A jaw that closes on the edge of a glass sheet is built on an aluminium slot profile. It hangs below the rods that move it. This piece connects one rod to the profile.

Taking the centre of the profile's slot as zero:
- The profile is 40 × 40 mm, with its slot facing the rod side. It accepts M6 slot nuts, planned 18 mm to either side of the rod's centreline.
- The rod is 20 mm in diameter and square to the profile's face. Its axis is 50 mm above zero, and its end has an M8 thread 18 mm deep.
- The rod pulls with up to 415 N while the jaw may be held fast by jammed glass, whose mid-plane is 67 mm below zero. The rod's guides keep it from tilting.
- The rod's screw must be reachable from outside with the jaw assembled.
- Indoor use, near glass. 120 a year.

The rod's end and the profile's face are parallel, so a flat plate joins them. It is laser-cut from 12 mm S235, 60 × 88 mm, and zinc-plated.

The lower 40 mm covers the profile's whole face and takes two M6 screws. The rod's screw passes through a 9 mm hole 50 mm higher up, above the profile's top edge, so a key reaches its head from outside. The plate ends 18 mm above that hole's centre and supports the rod's full end face.

If the glass jams, 415 N × 117 mm makes 49 N m at the rod's hole. There the section is 51 × 12 mm, and the stress is about 40 MPa. The glass pushes the jaw's lower end away from the plate, so the profile pivots on its upper edge, 20 mm from the M6 screws. They share 415 N × 87 ÷ 20, about 1.8 kN of tension, which two M6 slot nuts can hold. The plate bears on the rod's end up to 9 mm from its axis, so the rod's screw takes 415 N × 126 ÷ 9, about 5.8 kN, which an M8 of class 8.8 can hold.

CAD program (OpenSCAD, mm):

```openscad
// Front rod plate.

$fn = 96;

CLEAR = [[3, 3.4], [4, 4.5], [5, 5.5], [6, 6.6], [8, 9], [10, 11], [16, 18]];
SIDES = [-1, 1];
FRAME_TOP = 1920;
PROFILE = 40;
SLOT_Z = [FRAME_TOP - 20, FRAME_TOP - 60];
ROD_PLATE = [60, 12];
ROD_SCREWS = 18;
JAW_Z = 1810;

rod_z = SLOT_Z[1];

w = ROD_PLATE[0];
t = ROD_PLATE[1];

module outline() {
    bottom = -PROFILE / 2;
    top = rod_z - JAW_Z + 18;
    offset(r = 3) offset(delta = -3)
        translate([-w / 2, bottom]) square([w, top - bottom]);
}

rotate([90, 0, 0])
    linear_extrude(height = t)
        difference() {
            outline();
            translate([0, rod_z - JAW_Z]) circle(d = lookup(8, CLEAR));
            for (s = SIDES)
                translate([s * ROD_SCREWS, 0]) circle(d = lookup(6, CLEAR));
        }
```
